- Sets the tension of a pool cleaner's toothed track by shifting a guide wheel on its fixed post.
- Datum: the post's axis, and the raised seat at its foot; heights run up from the seat.
- Post: tapers from about 10 to 9.6 mm across, 21 mm high.
- At its foot stand 24 fine teeth, 4 mm high, between radii of 5.15 and 5.85 mm.
- Wheel: 17.1 mm bore, from 0.3 to 18.7 mm high; it turns freely and must be kept on.
- A cover closes the top at 21 mm. It is off while the track is adjusted.
- The track bends 85 degrees round the wheel. One wheel must change the track's path by at least 3 mm.
- Load on the wheel: 265 N at peak.
- Wet, gritty; adjusted with a spanner or by hand.
- 16,000 a year.

There is no room for a slide or a screw inside a 17 mm wheel bore, but an eccentric bush fits. Shifting the wheel by 1 mm changes the path by 1.35 mm (2 × sin 42.5°). A throw of 1.25 mm moves the wheel 2.5 mm in all, and so gives 3.4 mm.

The load tries to turn the bush with 0.33 N m (265 × 1.25). The wheel's drag on the journal can add 0.45 N m (265 × 0.2 × 8.5, at a friction coefficient of 0.2). The post's 24 teeth hold these 0.78 N m in a matching socket: at their mean radius of 5.5 mm that is about 140 N, or 6 N a tooth. To adjust, the bush is drawn off the teeth, turned in 15 degree steps by its 19 mm hexagon, and pushed home. Each step moves the wheel 0.33 mm at most.

The hexagon is also the flange that keeps the wheel on, 0.3 mm above it. The bush ends 0.3 mm under the cover, which then holds it on its teeth.

It is moulded in PVC and parts under the hexagon, so journal, bore and teeth all draw one way. The thinnest wall, beside the tooth socket, is about 1.1 mm.

The part in build123d (millimetres):

```python
"""Tensioner. The post's axis is the z axis, and the seat at its foot lies at z = 176 (FRAME_OUT + 1)."""

import math
from build123d import *

DRAFT = 1.0
PIN_DRAFT = 0.6
SHELL_X = 172
FRAME_T = 3
FRAME_OUT = SHELL_X + FRAME_T
POST_X = 197
TRACK_TO = 194.5
POST_D = 10
THROW = 1.25
TENSIONER_D = 17
TENSIONER_AF = 19
SERRATIONS = 24
SERRATION_H = 0.7
SERRATION_L = 4


def tan(angle):
    return math.tan(math.radians(angle))


def polar(r, angle):
    return (r * math.cos(math.radians(angle)), r * math.sin(math.radians(angle)))


def turned(*points):
    """The outline (r, z) revolved about z; a third number rounds that corner."""
    with BuildPart() as form:
        with BuildSketch(Plane.XZ) as section:
            Polygon(*[point[:2] for point in points], align=None)
            for r, z, radius in (point for point in points if len(point) > 2):
                fillet(section.vertices().sort_by_distance((r, z))[0], radius)
        revolve(axis=Axis.Z)
    return form.part


def peg(d, z0, z1, draft=PIN_DRAFT):
    """A boss or core pin, d across at z0, that grows by its draft toward z1."""
    return turned((0, z0), (d / 2, z0), (d / 2 + abs(z1 - z0) * tan(draft), z1), (0, z1))


def serration(play, length):
    """The teeth at the foot of the post, or with play their socket in the tensioner."""
    with BuildPart() as teeth:
        for z, less in ((FRAME_OUT + 1, 0), (FRAME_OUT + 1 + length, length * tan(DRAFT))):
            with BuildSketch(Plane.XY.offset(z)):
                Polygon(*[polar(POST_D / 2 + 0.15 + play - less + SERRATION_H * (k % 2), 180 * k / SERRATIONS) for k in range(2 * SERRATIONS)], align=None)
        loft(ruled=True)
    return teeth.part


LOWER_TO = POST_X - 0.3
UPPER_TO = TRACK_TO + 0.2
TENSIONER_HEAD, TENSIONER_TO = UPPER_TO + 0.3, LOWER_TO

with BuildPart() as eccentric:
    with Locations((THROW, 0)):
        add(peg(TENSIONER_D, TENSIONER_HEAD, FRAME_OUT + 1, -0.5))
    with BuildSketch(Plane.XY.offset(TENSIONER_HEAD)):
        with Locations((THROW, 0)):
            RegularPolygon(TENSIONER_AF / 2, 6, major_radius=False)
    extrude(amount=TENSIONER_TO - TENSIONER_HEAD)
    add(peg(POST_D - 0.2, POST_X, FRAME_OUT, 0.5), mode=Mode.SUBTRACT)
    add(serration(0.1, SERRATION_L + 0.5), mode=Mode.SUBTRACT)

result = eccentric.part
```
